Design the frame that joins a robot's bracket to the working end of a small air clamp. From the middle of the mounting face, the bracket is a flat bar 16 mm high with two M6 screws, set symmetrically 60 to 105 mm apart. The front face of a crossbar, 160 mm long, 28 mm high and 15 mm deep, must sit 125 mm ahead, level with the mounting face; each of its ends has two M5 threads, 15 mm apart in height and 7.5 mm behind its front. The space between must stay open for a cylinder. A 1.5 mm tray lies against the lower edge, with two windows 10.2 mm wide, 44 mm apart, that start 4.2 mm ahead; it must be located and held there, with nothing more than 3 mm below it. The tray's side lips set the crossbar's distance from the base, and two M5 button-head screws, with heads 2.75 mm high, hold the tray to the crossbar from below. The crossbar passes on 141 N along the tool, up to 33 mm off its middle. A hundred a year are wanted, for oily, dusty halls.

A strip bent into a U gives two legs and a mounting face from one flat blank, and leaves the middle open. I use 5083-O, 4 x 28 mm, because it bends well and keeps its yield beside a weld. The inside radius is 6 mm, 1.5 thicknesses, so it does not crack.

The legs stand 160.2 mm apart, so the crossbar slips in and the screws close the last 0.2 mm. Their holes lie across a bend from the base, so they are 5.8 mm for M5.

Two slots, 32 x 6.6 mm and 84 mm apart, take screws from 59 to 109 mm apart. With the screws at 60 mm and the push 33 mm off centre, one leg's 99 N x 52 mm over 57 mm³ is 90 MPa. Those screws stand only 3 mm from the tabs, whose welds soften 5052-H32 to a yield of 65 to 90 MPa, so a strip of that alloy could bend there. 5083-O keeps a yield of 125 MPa beside a weld, and the 90 MPa is 72% of it.

Two tabs, 10 mm wide, hang from the lower edge of the base. They pass through the tray's windows and stand 2.75 mm below it, enough for a fillet weld. Chamfers of 1 mm help them in.

The part in build123d (millimetres):

```python
"""U-frame. Origin: the middle of the mounting face; the legs point to -x."""

from build123d import *

BAR_LENGTH = 160
BAR_THICK = 15
FRAME_HEIGHT = 28
FRAME_LENGTH = 125
STRIP = 4  # 5083-O, which keeps its yield beside the tab welds
FRAME_PLAY = 0.2  # between the legs and the crossbar, until the screws close it
FRAME_SPAN = BAR_LENGTH + FRAME_PLAY
FRAME_BEND_RADIUS = 6  # 1.5 thicknesses, so that the strip does not crack
FRAME_SCREW_SPACING = 15
FRAME_HOLE = 5.8  # ISO 273 coarse, as it lies across a bend; the tray locates the crossbar
MOUNT_SLOT_SPACING = 84
MOUNT_SLOT_LENGTH = 32
MOUNT_SLOT_WIDTH = 6.6  # ISO 273 clearance for the M6 screws of the host
TAB_WIDTH = 10  # two tabs under the base locate the tray and are welded to it
TAB_SPACING = 44
TAB_CHAMFER = 1
SHEET = 1.5
BUTTON_HEAD = (9.5, 2.75, 3)  # ISO 7380 M5: diameter, height and key
TAB_HEIGHT = SHEET + BUTTON_HEAD[1]  # room for a fillet weld, and no more than the tray screws take


def pair(spacing):
    return (-spacing / 2, spacing / 2)


def tab_outlines():
    """Both tabs, as they hang from the strip: its middle line is the x axis."""
    with BuildSketch() as tabs:
        with Locations(*[(x, -FRAME_HEIGHT / 2) for x in pair(TAB_SPACING)]):
            Rectangle(TAB_WIDTH, TAB_HEIGHT, align=(Align.CENTER, Align.MAX))
        chamfer(tabs.vertices().group_by(Axis.Y)[0], TAB_CHAMFER)
    return tabs.sketch


with BuildPart() as frame:
    with BuildSketch() as plan:
        Rectangle(FRAME_LENGTH, FRAME_SPAN + 2 * STRIP, align=(Align.MAX, Align.CENTER))
        with Locations((-STRIP, 0)):
            Rectangle(FRAME_LENGTH, FRAME_SPAN, align=(Align.MAX, Align.CENTER), mode=Mode.SUBTRACT)
        fillet(plan.vertices().group_by(Axis.X)[1], FRAME_BEND_RADIUS)
        fillet(plan.vertices().group_by(Axis.X)[-1], FRAME_BEND_RADIUS + STRIP)
    extrude(amount=FRAME_HEIGHT / 2, both=True)
    # Mounting slots
    with BuildSketch(Plane.YZ):
        with GridLocations(MOUNT_SLOT_SPACING, 0, 2, 1):
            SlotOverall(MOUNT_SLOT_LENGTH, MOUNT_SLOT_WIDTH)
    extrude(amount=-STRIP, mode=Mode.SUBTRACT)
    # Screw holes through both legs
    with BuildSketch(Plane.XZ):
        with Locations(*[(BAR_THICK / 2 - FRAME_LENGTH, z) for z in pair(FRAME_SCREW_SPACING)]):
            Circle(FRAME_HOLE / 2)
    extrude(amount=FRAME_SPAN, both=True, mode=Mode.SUBTRACT)
    # Tabs for the tray
    extrude(Plane.YZ * tab_outlines(), amount=STRIP, dir=(-1, 0, 0))

result = frame.part
```
